- Job: carry current, heat and clamp force from a cooler to the contact disc of a sealed high-power switch.
- Datum: the cooler's face.
- Cooler side: standard seat, 63 mm across, with a centring hole 3.5 mm wide and 2.5 mm deep.
- Inner side: a molybdenum disc, 60 mm across and 2.4 mm thick, begins 11 mm from the datum.
- Seal: a 0.4 mm Kovar lid with a 56.2 mm hole is brazed round the part. The lid's outer face lies 2.05 mm from the datum and is flat out to 63 mm.
- Load: 20 kN, steady; 420 A mean; about 600 W of heat.
- Surroundings: dry cabinet air outside, nitrogen inside.
- 3,000 a year.

Heat and current both ask for solid copper, and the oxygen-free grade suits the brazing furnace. The part is round with two steps, so it is turned from bar.

The head is 63 mm across and 2 mm thick, which leaves 0.05 mm for braze foil in front of the lid. Behind it a 56 mm neck passes through the lid's hole with 0.2 mm play and runs to 11 mm. The step gives the lid a braze shelf about 3.4 mm wide; a plain 63 mm cylinder would have none.

Across the neck, 600 W over 11 mm of copper costs about 7 K. The tip has a 0.3 mm chamfer, so it bears on 55.4 mm: 20,000 N / 2,411 mm² = 8.3 MPa. The root under the head has a 0.2 mm radius. Both faces are lapped after brazing, so the bar work leaves stock there, and nickel plating follows.

CAD program (build123d, mm):

```python
"""Anode pole."""

from build123d import *

POLE_D = 63
CENTRE_HOLE_D = 3.5
CENTRE_HOLE_DEPTH = 2.5
POLE_CHAMFER, POLE_ROOT_R = 0.3, 0.2
POLE_HEAD = 2
NECK_D = 56
ANODE_H = 11
ANODE_STEPS = [(POLE_D, POLE_HEAD), (NECK_D, ANODE_H)]
UP = (Align.CENTER, Align.CENTER, Align.MIN)
steps = ANODE_STEPS

with BuildPart() as part:
    for across, end in steps:
        Cylinder(across / 2, end, align=UP)
    face, *shoulders, tip = part.edges().filter_by(GeomType.CIRCLE).group_by(Axis.Z)
    fillet([edges.sort_by(SortBy.RADIUS)[0] for edges in shoulders], POLE_ROOT_R)
    chamfer(face + tip, POLE_CHAMFER)
    Cylinder(CENTRE_HOLE_D / 2, CENTRE_HOLE_DEPTH, align=UP, mode=Mode.SUBTRACT)

result = part.part
```
